Two lift rotors hang on each wing of our aircraft, one ahead and one behind, on arms held in a nylon box 33 mm wide. Two stiff ribs, bonded to the sides of that box, pass the rotors' bending to the wing spar. Please design the outboard one. Both wings can use the same shape, so that is 400 a year.

Datum: y aft from the aircraft's nose, z up from the chord plane. The wing section there runs from y = 443 to 704, is 32 mm thick and has a 0.95 mm skin. The 16 mm carbon spar crosses at y = 544, z = 5.4, and runs aft by 6.4° on its way outboard. The box has two openings for leads, each 12 mm high: 18 mm long, centred at y = 511.5, z = 1.5, and 30 mm long, centred at y = 571, z = 5. Metal must not touch the leads.

At full power each rotor pulls up 78 N, the front one 363 mm ahead of the spar and the rear one 431 mm behind it. It works in damp air and vibration.

The rear rotor loads the rib most. At the rear lead opening it bends the pair with 78 N × 0.404 m = 31.5 N m, or about 16 N m each. The wing leaves about 26 mm of depth there, and the opening takes 14 of it.

In 2 mm sheet the section left there has a modulus of about 160 mm³, so it sees some 100 MPa at full power and about half of that in ordinary hover, with vibration on top. That is close to what 6061 bears for long, so I take 7075-T6. It is milled from sheet, because a laser leaves fine cracks in the edges of 7075 from which fatigue would start, then deburred and anodised against damp.

The outline follows the skin with 0.2 mm for glue and ends where the section is only 2.5 mm thick. The two lead slots are 2 mm larger than the box's openings in both directions. The nylon's edges then stand 1 mm inside the metal's, and no lead rubs on a cut metal edge.

The spar's hole is 16.7 mm. At its slant the spar takes 16.32 mm fore and aft in 2 mm sheet, so the hole leaves 0.19 mm a side for the glue that must keep carbon off aluminium in damp air. A 16.4 mm hole would leave only 0.04 mm.

CAD program (CadQuery, mm):

```python
"""Outer arm rib."""

import math
from functools import cache
import cadquery as cq

SIDES = (1, -1)  # upper, lower
WING_WALL = 0.95
BOND = 0.2  # glue line between a skin and what is bonded into it
WING = ((0, 410, 698, 36, 7, 0.4), (320, 441, 703, 32, 6.4, 0.4), (585, 476, 713, 28, 5.6, 0.4), (765, 505, 723, 25, 5, 0.4),
        (885, 537, 731, 22, 4.4, 0.4), (985, 573, 739, 18, 3.4, 0.4), (1050, 602, 745, 15, 2.6, 0.4),
        (1095, 636, 751, 12, 1.6, 0.4), (1122, 678, 755, 8, 0.7, 0.4), (1134, 735, 758, 4, 0, 0.4))
ROOT_X, WING_Z, DROOP = 115, 206, 1.5
SPAR_ROOT, SPAR_TIP = cq.Vector(1, 507, 6.4), cq.Vector(980, 616, 3.4)
SPAR_D = 16
CARRIER_W, ARM_RIB_T, CARRIER_SLOTS = 33, 2, [(-31, 1.5, 18), (28.5, 5, 30)]  # the cables' slots: aft of the spar, height, length
ARM_X = 435


def row(rows, x):
    """The row at x, on curves that pass through the given rows and never overshoot them."""
    k = max(min(sum(r[0] <= x for r in rows), len(rows) - 1) - 1, 0)
    rate = lambda i: [(b - a) / (rows[i + 1][0] - rows[i][0]) for a, b in zip(rows[i], rows[i + 1])]
    lean = lambda i: rate(0) if i == 0 else rate(i - 1) if i == len(rows) - 1 else [2 * p * q / (p + q) if p * q > 0 else 0 for p, q in zip(rate(i - 1), rate(i))]
    h = rows[k + 1][0] - rows[k][0]
    t = (x - rows[k][0]) / h
    return [(1 + 2 * t) * (1 - t) ** 2 * a + t * (1 - t) ** 2 * h * p + t * t * (3 - 2 * t) * b + t * t * (t - 1) * h * q
            for a, b, p, q in zip(rows[k], rows[k + 1], lean(k), lean(k + 1))]


@cache
def ball(rows, x, radius):
    """Slices of a ball that rolls under the skin at station x, each with the row that it lies in."""
    return [(row(rows, x + radius * math.sin(a)), radius * math.cos(a)) for a in (k * math.pi / 16 for k in range(-8, 9))]


@cache
def foil_height(rows, x, y, side, inset=0.0):
    """How far the upper (1) or lower (-1) surface lies from the chord plane, inset under the skin: a NACA four-digit thickness on a camber line of its own."""
    def outside(at, _, lead, trail, thick, camber, edge):
        u = max((at - lead) / (trail - lead), 0)
        return thick * (1.4845 * u ** 0.5 - 0.63 * u - 1.758 * u ** 2 + 1.4215 * u ** 3 - 0.518 * u ** 4) + side * camber * 4 * u * (1 - u) * (1.3 - 0.6 * u) + edge * u

    if not inset:
        return outside(y, *row(rows, x))
    return min(outside(y - r * math.sin(a), *section) - r * math.cos(a) for section, r in ball(rows, x, inset) for a in (k * math.pi / 32 for k in range(-6, 17)))


def foil_span(rows, x, inset, least=None):
    """The section's front and rear end, inset under the skin; with least it ends where it is so thick."""
    trail = row(rows, x)[2] - inset
    lead = max(section[1] + r for section, r in ball(rows, x, inset))
    if least and inset:
        low = (lead + trail) / 2
        for _ in range(20):
            y = (low + trail) / 2
            low, trail = (y, trail) if foil_height(rows, x, y, 1, inset) + foil_height(rows, x, y, -1, inset) > least else (low, y)
    return lead, trail


def rib_outline(rows, x, thickness):
    """What a rib that stands from station x outward fills of the section, drawn in (y, z)."""
    inset, both = WING_WALL + BOND, (x, x + thickness)
    lead = max(foil_span(rows, v, inset)[0] for v in both) + 0.2
    trail = min(foil_span(rows, v, inset, 2.5)[1] for v in both)
    spots = [lead + (trail - lead) * (k / 16) ** 2 for k in range(1, 17)]
    upper, lower = (
        cq.Edge.makeSpline(
            [cq.Vector(lead, 0, 0)] + [cq.Vector(y, s * min(foil_height(rows, v, y, s, inset) for v in both), 0) for y in spots],
            parameters=[float(k) for k in range(17)],
        )
        for s in SIDES
    )
    end = cq.Edge.makeLine(upper.endPoint(), lower.endPoint())
    # the upper and lower curve become one edge around the nose
    return cq.Face.makeFromWires(cq.Wire.assembleEdges([upper, end, lower])).clean()


WING_AT = cq.Location(cq.Vector(ROOT_X + 0.6, 0, WING_Z), cq.Vector(0, 1, 0), DROOP)
IN_WING = WING_AT.inverse
CARRIER_X = (IN_WING * cq.Location(cq.Vector(ARM_X, 0, WING_Z - 7))).toTuple()[0][0]


def spar_point(x):
    return SPAR_ROOT + (SPAR_TIP - SPAR_ROOT) * ((x - SPAR_ROOT.x) / (SPAR_TIP.x - SPAR_ROOT.x))


x = CARRIER_X + CARRIER_W / 2 + BOND / 2

spar = spar_point(x + ARM_RIB_T / 2)
rib = cq.Workplane(obj=cq.Solid.extrudeLinear(rib_outline(WING, x, ARM_RIB_T), cq.Vector(0, 0, ARM_RIB_T)))

# the slanting spar takes 16.32 fore and aft; glue fills the rest
rib = rib.cut(cq.Workplane("XY").center(spar.y, spar.z).circle((SPAR_D + 0.7) / 2).extrude(ARM_RIB_T))

for aft, z, length in CARRIER_SLOTS:
    rib = rib.cut(
        cq.Workplane("XY")
        .center(spar_point(CARRIER_X).y + aft, z)
        .slot2D(length + 2, 12 + 2)
        .extrude(ARM_RIB_T)
    )

result = rib
```
